Two lead-acid blocks stand side by side in a shallow bay in the base of a wheeled robot. Design the piece that holds them down.

Datum: the axis of an upright M6 rod between the blocks, at the level of their tops. Each block is 181 long and 6.2 kg; they begin 6 to the left and right of the rod. Their front faces lie 27.5 ahead of it, and their edges are rounded by 3. The rod ends 14.5 above the tops, and one nut has to do the whole job, without the piece turning as it is tightened. Rubber covers on the poles begin 28 behind the rod; stay clear of them. A fuse holder, 36 x 14 and 12 g, is to stand on the piece, its middle 18 ahead of the rod.

The worst load comes when the robot is laid on its back in a van. The blocks are 77 deep and 167 high, the bay's wall reaches only 24.5 up them, and the pads under them end 4 short of their rear faces; so they tip backward, and each pulls on the piece with about 80 N. Block heights vary by a millimetre or so. 150 are needed a year.

One nut must hold two blocks, and the piece may not swing round with it. An angle does both: its flat lies on the blocks, and its lip hooks over their front edges with 0.2 of play, so it can't turn. The nut draws it down, whatever the blocks' exact height.

I cut it by laser from 2 mm S235, fold it once and powder coat it. It is 260 long, which puts 124 on each block. The flat is 42 deep: it ends 12 behind the rod, clear of the pole covers, and has room for the fuse ahead of the nut.

The lip, 16 high overall, also gives stiffness. With the robot on its back, each block's 61 N acts 83.5 - 24.5 = 59 above the edge of the bay's wall, and the rod holds it 45.5 from the pad's rear edge: 61 x 59 / 45.5 = 79 N, say 80. If each block pulled with that at the very end, the moment at the rod would be 80 x 130 = 10.4 N m. With the lip that is about 75 MPa; a flat strip, at about 440 MPa, would bend. The rod's hole is 6.6.

CAD program (CadQuery, mm):

```python
"""Battery clamp. An angle that hooks over the front edge of both blocks, so it can't turn; a nut on the rod between them draws it down, whatever their height."""

import cadquery as cq

BATTERY = (181, 77, 167)
BATTERY_Y = 108
CLAMP = (260, 42, 16)
CLAMP_Y = 97
THIN_T = 2
CLEAR = {3: 3.4, 4: 4.5, 5: 5.5, 6: 6.6, 8: 9}

length, width, height = CLAMP
front = BATTERY_Y - BATTERY[1] / 2 - THIN_T - 0.2 - CLAMP_Y
clamp = (
    cq.Workplane("YZ")
    .moveTo(front, THIN_T - height)
    .lineTo(front, -THIN_T)
    .tangentArcPoint((front + 2 * THIN_T, THIN_T), relative=False)
    .lineTo(front + width, THIN_T)
    .lineTo(front + width, 0)
    .lineTo(front + 2 * THIN_T, 0)
    .tangentArcPoint((front + THIN_T, -THIN_T), relative=False)
    .lineTo(front + THIN_T, THIN_T - height)
    .close()
    .extrude(length / 2, both=True)
    .faces(">Z")
    .workplane(origin=(0, 0, 0))
    .hole(CLEAR[6])
)

result = clamp
```
